An angled mains plug at the back of an instrument must not work loose. A part hinged on the inlet shall hold it, worked by one finger and without tools.

Measured from the panel and the inlet's centre:
- Inlet body: 28 wide, 19 high; its flange is 34 wide at centre height, and the flange face is 2 from the panel.
- Pivots: a shoulder screw on each side of the body, 3.5 diameter, shoulder 2 long, axis 10.1 from the panel at centre height.
- Pips on both sides, 7 above the axis: 2.4 across at the base, 0.7 high, 45° flanks.
- Plug: no larger than the inlet body in width and height, back at 36.5 from the panel. Its cord leaves upwards.
- Open, it must let the plug pass straight out. Both ends of the swing need a stop.
- Freed by roughly 10 N. 1,500 a year.

A U-shaped bail does it: two arms on the pivots and a bar behind the plug. It is cut from 1.21 mm DC01 steel, folded and zinc-plated, and the arms themselves are the spring.

The bar's inner face lies 36.9 mm from the panel, 0.4 mm behind the plug. Each arm has 0.2 mm of play at the body and a 2 mm hole that drops over its pip. To pass the pip it springs out 0.5 mm, which takes about 14 N at 90 N/mm², well within the steel's elastic range. The 2 mm shoulder leaves just enough room. A finger tab that hangs flat under the bar can only be pressed towards the panel, about 11 mm below the pivots. That needs 2 x 14 x 7/11 = 18 N, plus friction, so about 25 N instead of 10 N. The tab is therefore folded square to the rear and stands out 10 mm behind the bar. A finger pushes it down about 33 mm from the pivots, with 2 x 14 x 7/33 = 6 N, plus friction, so about 8 N. The fold also stiffens the middle of the bar. If those 12 mm were quite rigid, each arm would take 19 N at 120 N/mm², still elastic, and the finger 2 x 19 x 7/33 = 8 N, plus friction, so about 11 N at most.

Shut, two horns on the arms rest on the inlet's flange. Open at 40°, the arms' heels do, and the bar clears the plug by 0.8 mm. On its way up the bar passes the plug's lower rear edge only if that edge is rounded by about 6 mm, which is to be tested with the plug. A shallow notch in its upper edge makes room for the cord.

The model, in CadQuery:

```python
"""Plug retainer, shut: Y is up, Z = 0 is the bar's outer face, and Z points to the panel, which lies at Z = 38.1."""

import math
import cadquery as cq

T, BEND_R = 1.21, 1
BEND = T + BEND_R
INLET_BODY = (28, 19)
INLET_FLANGE = 2
BAIL_REACH = 28
BAIL_W = 18
BAIL_HEEL = 3
BAIL_SWING = 40
BAIL_PLAY = 0.2
BAIL_TAB = 10
PIVOT_D = 3.5
DETENT_R = 7
DETENT_D = 2
BAIL_HALF = INLET_BODY[0] / 2 + BAIL_PLAY + T
BAIL_PIVOT = INLET_FLANGE + BAIL_HEEL * math.cos(math.radians(BAIL_SWING)) + BAIL_W / 2 * math.sin(math.radians(BAIL_SWING))


def abreast(pitch):
    return [(-pitch / 2, 0), (pitch / 2, 0)]


inside = (
    cq.Workplane("XY", origin=(0, 0, T))
    .box(2 * (BAIL_HALF - T), BAIL_W, BAIL_REACH + BAIL_HEEL - T, centered=(True, True, False))
    .edges("|Y and <Z")
    .fillet(BEND_R)
)
retainer = (
    cq.Workplane("XY")
    .box(2 * BAIL_HALF, BAIL_W, BAIL_REACH + BAIL_HEEL, centered=(True, True, False))
    .edges("|Y and <Z")
    .fillet(BEND)
    .cut(inside)
)

# finger tab, folded to the rear so that a finger can push it down
above = (
    cq.Workplane("XY", origin=(0, -BAIL_W / 2 - BEND_R, -BAIL_TAB))
    .box(12, BAIL_W / 2 + BEND_R, BAIL_TAB, centered=(True, False, False))
    .edges("<Y and >Z")
    .fillet(BEND_R)
)
tab = (
    cq.Workplane("XY", origin=(0, -BAIL_W / 2 - BEND, -BAIL_TAB))
    .box(12, BAIL_W / 2 + BEND, BAIL_TAB + T, centered=(True, False, False))
    .edges("<Y and >Z")
    .fillet(BEND)
    .cut(above)
)
retainer = retainer.union(tab)

# the angled plug's cord leaves upward
notch = cq.Workplane("XY", origin=(0, BAIL_W / 2 - 1.5, 0)).box(10, 1.5, T, centered=(True, False, False))
retainer = retainer.cut(notch)

# shut, these horns stop on the inlet's flange
horns = (
    cq.Workplane("XY", origin=(0, 0.5, BAIL_REACH))
    .pushPoints(abreast(2 * BAIL_HALF - T))
    .box(T, 3.5, BAIL_PIVOT - INLET_FLANGE, centered=(True, False, False))
)
retainer = retainer.union(horns)

holes = (
    cq.Workplane("YZ", origin=(0, 0, BAIL_REACH))
    .circle((PIVOT_D + 0.25) / 2)
    .moveTo(DETENT_R, 0)
    .circle(DETENT_D / 2)
    .extrude(BAIL_HALF, both=True)
)
retainer = retainer.cut(holes)

result = retainer
```
